Four guide pins line up the punch holder, sprung stripper and die plate of a stamping die, whose cutting clearance is only 0.12 mm a side. Each is fixed in the holder, 29 mm thick with a 16 mm bore and a 20 x 5 mm recess at its top, against a hard plate; measured down from that plate, it always runs in a bronze bushing in the stripper, which hangs between 48 and 82 mm and rises 4 mm as the tool shuts, and it leaves and re-enters a second one in the die at up to 100 strokes a minute. Both bushings have 16.00 mm bores once pressed in; the die's has its mouth 112 mm down when the pilots first touch the strip, by which time the pin must be guided, and a plate lies under it 128 mm down with the tool shut, or 126 mm after the last sharpening. Grease comes once a shift, and 80 pins are needed a year.

The pin has to be inside the die bushing at 112 mm yet never reach the plate at 126 mm. At 120 mm long it is 8 mm in when the pilots touch, half of that at full diameter, and it keeps 6 mm clear at the end of the tool's life.

The running part is 15.98 mm, 0.01 mm of play a side, a twelfth of the cutting clearance. Its first 4 mm taper from 14 mm, so it finds the bushing again on every stroke.

In the holder the pin grows to 16.02 mm, a light press fit. The step lies at the holder's lower face, so the running part passes the bore freely when the pin is pressed in from above. The 19 x 5 mm head sets the depth and keeps the pin from working down.

100Cr6 at 60 HRC wears well against bronze. Each pin is turned from bar, hardened and ground, with a neck under the head for the wheel. The neck is a groove of 15.4 mm diameter, from the head's underside to 2 mm below it. If it stopped even 0.5 mm short of the head, it would leave a ring that the wheel can't finish cleanly, which can hold the head off its seat. The groove has 0.3 mm radii in its corners, as sharp ones can crack in hardening.

CAD program (CadQuery, mm):

```python
"""Inner pin, tip down: z runs up from the tip, and the hard plate over the head is at z = 120."""

import cadquery as cq

EDGE = 1
NECK_W, NECK_DEPTH, NECK_R = 2, 0.31, 0.3  # run-out for the wheel, right up to the shoulder; radius in its corners
LIGHT_PRESS = 0.02
HOLDER_T = 29
PIN_D = 16
PIN_L = 120
PIN_LEAD = 4
PIN_PLAY = 0.02
HEAD_STEP = 3
HEAD_H = 5


def turned(profile):
    """Revolves a profile of (diameter, z), listed from the bottom up, about z."""
    points = [(0, profile[0][1]), *[(d / 2, z) for d, z in profile], (0, profile[-1][1])]
    return cq.Workplane("XZ").polyline(points).close().revolve(360, (0, 0, 0), (0, 1, 0))


def neck_of(profile):
    """Diameter of the neck under a profile's shoulder, and the height of its lower end."""
    d, z = next(a for a, b in zip(profile, profile[1:]) if a[1] == b[1])
    return d - 2 * NECK_DEPTH, z - NECK_W


def shouldered(profile):
    d, z = neck_of(profile)
    neck = (
        cq.Workplane("XY", origin=(0, 0, z))
        .circle(d / 2 + 2 * NECK_DEPTH)
        .circle(d / 2)
        .extrude(NECK_W)
        .edges(cq.selectors.RadiusNthSelector(0))
        .fillet(NECK_R)
    )
    return turned(profile).cut(neck)


def headed(tip, shank, length, fit=0):
    """A profile that goes on from tip to a shank and a head."""
    return tip + [(shank + fit, length - HEAD_H), (shank + HEAD_STEP, length - HEAD_H), (shank + HEAD_STEP, length)]


PIN = headed([(PIN_D - 2 * EDGE, 0), (PIN_D - PIN_PLAY, PIN_LEAD), (PIN_D - PIN_PLAY, PIN_L - HOLDER_T - EDGE),
              (PIN_D + LIGHT_PRESS, PIN_L - HOLDER_T)], PIN_D, PIN_L, LIGHT_PRESS)

result = shouldered(PIN)
```
